The rod of this electric cylinder pushes and pulls a motion platform's deck with up to 10.8 kN. It is 474 mm long; measure from its inner end.

That end screws into a piston: an M35 × 1.5 thread, 23 mm deep with its relief, and a floor with a 28 mm hole. A ball screw runs up inside the rod, led by a 27.6 mm plastic guide, and air must escape as it goes in. The outer end takes a rod end with an M30 × 1.5 male thread, 22 mm long with its relief, and a 27.6 mm nose ahead of it. It is tightened with 100 N m, none of which may reach the piston.

A 36 mm bush and wiper run on the rod between 43 and 445 mm. Concrete dust settles on it. Fully out, the leg is 1,498 mm between its joints. We make 120 a year.

The screw needs a hollow rod, so I start from drawn C45 tube, 38 × 5, whose 28 mm bore already suits the guide. The outside is turned, ground, hard-chromed and polished to 35.92 mm over the chrome, so that dust neither scores it nor wears the wiper.

In a pull the weakest section is the undercut behind the inner thread: 32.8 mm outside, 28 mm inside, 229 mm². The peak load gives 47 MPa there. Taken as a strut over the whole 1,498 mm, the tube buckles at about 47 kN.

Spanner flats, 34 mm across, cover the last 13 mm. They take the 100 N m and stay outside the wiper's run. Ramps at their inner end and a taper at the tip ease the wiper on at assembly.

A 4 mm hole at 32 mm lets the bore breathe. It stays inside the barrel, 9 mm short of the bush with the leg fully out.

The model, in FreeCAD:

```python
"""Piston rod."""

import math
import FreeCAD as App
import Part
from FreeCAD import Vector

LEG_LENGTH = 1268  # centre to centre, as it stands
STROKE_IN = 130
OVERRUN = 10
STOP_IN = STROKE_IN + OVERRUN
COLLAR_END = 115
SCREW_Z = 412
RETAINER_TOP = SCREW_Z
BUFFER_T = 20
STRIKER_T = 3
NUT_FLANGE_T = 10
NUT_Z = RETAINER_TOP + BUFFER_T + STRIKER_T + 6 + NUT_FLANGE_T + STOP_IN  # drawn in, the heads of its M6 screws meet the striker ring
PISTON_L = 111
ROD_D, ROD_BORE, ROD_PLAY, ROD_THREAD, ROD_THREAD_L, ROD_END_THREAD, ROD_END_L = 36, 28, 0.08, 35, 27, 30, 22
PISTON_FLOOR = PISTON_L + 4 - ROD_THREAD_L
ROD_FLATS, ROD_FLATS_L, ROD_RAMP = 34, 13, 30  # a spanner holds the rod at its outer end, which stays outside the wiper; ramps ease the lip on
VENT_D, VENT_Z = 4, 32  # the rod's bore breathes into the barrel
ROD_Z = NUT_Z + PISTON_FLOOR
ROD_L = LEG_LENGTH - COLLAR_END - ROD_Z


def tan(a):
    return math.tan(math.radians(a))


ROD_FLAT = [(ROD_FLATS / 2, ROD_L), (ROD_FLATS / 2, ROD_L - ROD_FLATS_L), (ROD_D / 2, ROD_L - ROD_FLATS_L - (ROD_D - ROD_FLATS) / 2 / tan(ROD_RAMP)), (ROD_D / 2, ROD_L)]
ROD = [(ROD_BORE, 0, 0.5), (ROD_THREAD, 0, 1), (ROD_THREAD, ROD_THREAD_L - 3), (ROD_THREAD - 2.2, ROD_THREAD_L - 3),
       (ROD_THREAD - 2.2, ROD_THREAD_L), (ROD_D - ROD_PLAY, ROD_THREAD_L), (ROD_D - ROD_PLAY, ROD_L - 2.5), (ROD_D - 1.8, ROD_L),
       (ROD_END_THREAD, ROD_L), (ROD_END_THREAD, ROD_L - ROD_END_L - 1), (ROD_END_THREAD + 0.4, ROD_L - ROD_END_L - 1),
       (ROD_END_THREAD + 0.4, ROD_L - ROD_END_L - 4), (ROD_BORE, ROD_L - ROD_END_L - 4)]


def chamfered(outline):
    """A turned outline as points (radius, 0, z), with its chamfers cut."""
    corners, points = [Vector(p[0] / 2, 0, p[1]) for p in outline], []
    for k, (corner, given) in enumerate(zip(corners, outline)):
        neighbours = (corners[k - 1], corners[(k + 1) % len(corners)])
        points += [corner + (n - corner).normalize() * given[2] for n in neighbours] if len(given) > 2 else [corner]
    return points


def polygon_face(points):
    return Part.Face(Part.makePolygon(points + points[:1]))


rod = polygon_face(chamfered(ROD)).revolve(Vector(0, 0, 0), Vector(0, 0, 1), 360)
rod = rod.cut(Part.makeCylinder(VENT_D / 2, ROD_D, Vector(0, 0, VENT_Z), Vector(0, 1, 0)))
for side in (-1, 1):
    flat = polygon_face([Vector(side * x, -ROD_D, z) for x, z in ROD_FLAT])
    rod = rod.cut(flat.extrude(Vector(0, 2 * ROD_D, 0)))

result = rod
Part.show(result)
```
